A wafer dryer's door is locked by a bolt that slides behind the head of a pin on its acrylic window. The pin also stops the closing door and shows a switch that it is home.

- Datum: the pin's axis and the window's rear face.
- Window: 12.7 mm thick, threaded M6 right through. Nothing may stand out in front.
- Bolt: 6 mm across, sliding square to the pin. Its axis passes 5.7 mm below the pin's and 32.8 mm behind the window. It must enter freely, with about 0.5 mm of play along the pin.
- On its way in the pin passes a slot 24 x 13 mm, then a pocket 16 x 12.5 mm whose floor, 41.8 mm behind the window, is the door's stop. The switch looks through an 8 mm hole in that floor.
- Pull on the bolt: 130 N at most, from the door's seal and cylinder. It must not push the bolt aside.
- Damp air, beside a clean chamber.
- 150 a year.

The pull acts 5.7 mm off the pin's axis, so the pin is bent as well as stretched. At the thread's relief, 4.4 mm across and the thinnest section, that is 130 × 5.7 / 8.4 + 130 / 15.2 = 97 MPa. 17-4PH stainless carries this with a wide margin. The pin is turned from bar and electropolished.

A neck 4.6 mm across and 7 mm long lets the bolt pass with 0.4 mm beside it and 0.5 mm at each end. The head is 11.5 mm across, so its edge just reaches the bolt's centre line. It therefore bears on the bolt's crown and does not wedge it aside. It still has 0.5 mm at each side of the pocket.

The head tapers to a 9 mm tip, which finds the pocket and lands on the rim of the switch's 8 mm hole.

A 9.5 mm collar rests on the acrylic. The M6 end is 12.2 mm long and stays 0.5 mm below the window's front. A 3 mm cross hole takes a bar for tightening.

The part in FreeCAD (millimetres):

```python
"""Lock pin. The head reaches over the bolt's crown, so a pull does not wedge it aside; the tip stops the door on the pocket's floor.
The pin's axis is z, which points to the window's front; the window's rear face lies at z = 9.3."""

import FreeCAD as App
import Part
from FreeCAD import Vector

X = Vector(1, 0, 0)
Z = Vector(0, 0, 1)
PLATE_3_8 = 9.53
PORT_D = 13.16
RELIEF = {3: (2.2, 1.6), 5: (3.7, 1.6), 6: (4.4, 2), 8: (6, 2.65), 10: (7.7, 3), 12: (9.4, 3), 58: (55.7, 3), 85: (82, 4), PORT_D: (11.2, 2.65)}  # root and width of the groove behind a thread


def span(width, middle=0):
    return middle - width / 2, middle + width / 2


FACE_T = PLATE_3_8
DOOR_FRONT = 22
WINDOW_T = 12.7
BOLT_Z = -23.5
LOCK_STUD = (6, WINDOW_T - 0.5, DOOR_FRONT - WINDOW_T, 1)
LOCK_NECK_D = 4.6
LOCK_NECK = span(7, BOLT_Z)
LOCK_HEAD_D, LOCK_COLLAR_Z, LOCK_TIP = 11.5, 4, -32.5


def turn(*profile):
    """Revolves a profile of (diameter, z) about z."""
    points = [Vector(d / 2, 0, z) for d, z in profile]
    return Part.Face(Part.makePolygon(points + points[:1])).revolve(Vector(0, 0, 0), Z, 360)


def stud(d, length, z=0, way=-1):
    """The profile of a threaded end, from its tip to the relief at its shoulder z."""
    root, wide = RELIEF[d]
    return [(across, z + way * out) for across, out in ((0, length), (root, length), (d, length - (d - root) / 2), (d, wide), (root, wide), (root, 0))]


seat, (low, high) = DOOR_FRONT - WINDOW_T, LOCK_NECK
pin = turn(*stud(*LOCK_STUD), (9.5, seat), (9.5, LOCK_COLLAR_Z), (8, LOCK_COLLAR_Z), (8, high), (LOCK_NECK_D, high), (LOCK_NECK_D, low),
           (LOCK_HEAD_D, low), (LOCK_HEAD_D, low - 2.5), (9, LOCK_TIP), (0, LOCK_TIP))
pin = pin.cut(Part.makeCylinder(3 / 2, LOCK_HEAD_D, Vector(-LOCK_HEAD_D / 2, 0, -FACE_T / 2), X))

result = pin
Part.show(result)
```
